The back of our oven cabinet is open, so that the lagged chamber can slide in. A beam across the top of that opening must tie the two sides together and hold up the rear ends of the roof's seams.

Positions: x from the middle, y back from the cabinet's front, z down from its top.

- Side panels: rear flanges with their front face at y 423, from x ±228 outward, up to z 7. The roof's corner bends begin at x ±236.
- Roof: 1 mm sheet with a rear flange, front face also at y 423; the bend between them has an inner radius of 1.
- Seams: at x ±162, lower edge at z 16.5, rear end at y 421.5, with the lower corner snipped by 2 mm.
- Cover screws: 4.2 mm, through the roof's flange at x -140, 0 and 140, z 8. Their tips need room.
- Chamber: its top passes at z 27 and needs 5 mm of air.

Worst load: 80 N on one seam's end. 2,000 a year.

An angle does both jobs: its upright ties the flanges together, and its lip carries the seams. It is DC01 sheet of 1.5 mm, laser-cut, folded, spot-welded in place and powder-coated with the cabinet.

The upright fills the 1.5 mm between seam ends and rear flanges. It stops at z 2, clear of the roof's bend. The lip is 15 deep with its upper face at z 16.5, so the seams stand on it. Its underside at z 18 leaves the chamber 9 mm.

With 80 N on one seam, the moment is about 4.5 N m at the nearest screw hole. The angle keeps about 63 mm³ there, which makes some 72 MPa.

The length of 472 ends where the roof's corners start to curve, and still laps each side flange by 8 mm for welding. Three holes of 5.5 let the cover screws pass freely, as they cut their thread in the roof's flange.

The part in OpenSCAD (millimetres):

```openscad
// Rear header. Spans from side to side, and carries the ends of the top's seams. Origin: in the middle, on the rear flanges' front face (y 423 from the cabinet's front), level with the top. Here z points up, so depths below the top are negative.

$fn = 96;

SHEET = 1;
STRAP = 1.5;
CLEAR_5 = 5.5;  // clearance hole
WIDTH = 480;
HEIGHT = 635;
FOOT_H = 30;
SIDE = WIDTH / 2;
TOP = FOOT_H + HEIGHT;
EDGE_R = 3;
FLANGE = 15;
HEADER_H = 18;  // the lagged chamber passes under it
TOP_SCREWS = [for (x = [-140, 0, 140]) [x, TOP - 8]];

half = SIDE - EDGE_R - SHEET;
eps = 0.01;

function arc(centre, r, from, to, steps = $fn / 4) =
    [for (i = [0 : steps])
        let (a = from + (to - from) * i / steps)
        centre + r * [cos(a), sin(a)]];

// Section of bent sheet, in y, z. The inner radius of the bend is t.
module folded(t) {
    bend = [-2 * t, -HEADER_H + 2 * t];
    polygon(concat(
        [[-FLANGE, -HEADER_H]],
        arc(bend, 2 * t, -90, 0),
        [[0, -2 * SHEET], [-t, -2 * SHEET]],
        arc(bend, t, 0, -90),
        [[-FLANGE, -HEADER_H + t]]
    ));
}

difference() {
    rotate([90, 0, 90])
        linear_extrude(2 * half, center = true)
            folded(STRAP);

    for (p = TOP_SCREWS)
        translate([p[0], eps, p[1] - TOP])
            rotate([90, 0, 0])
                cylinder(d = CLEAR_5, h = STRAP + 2 * eps);
}
```
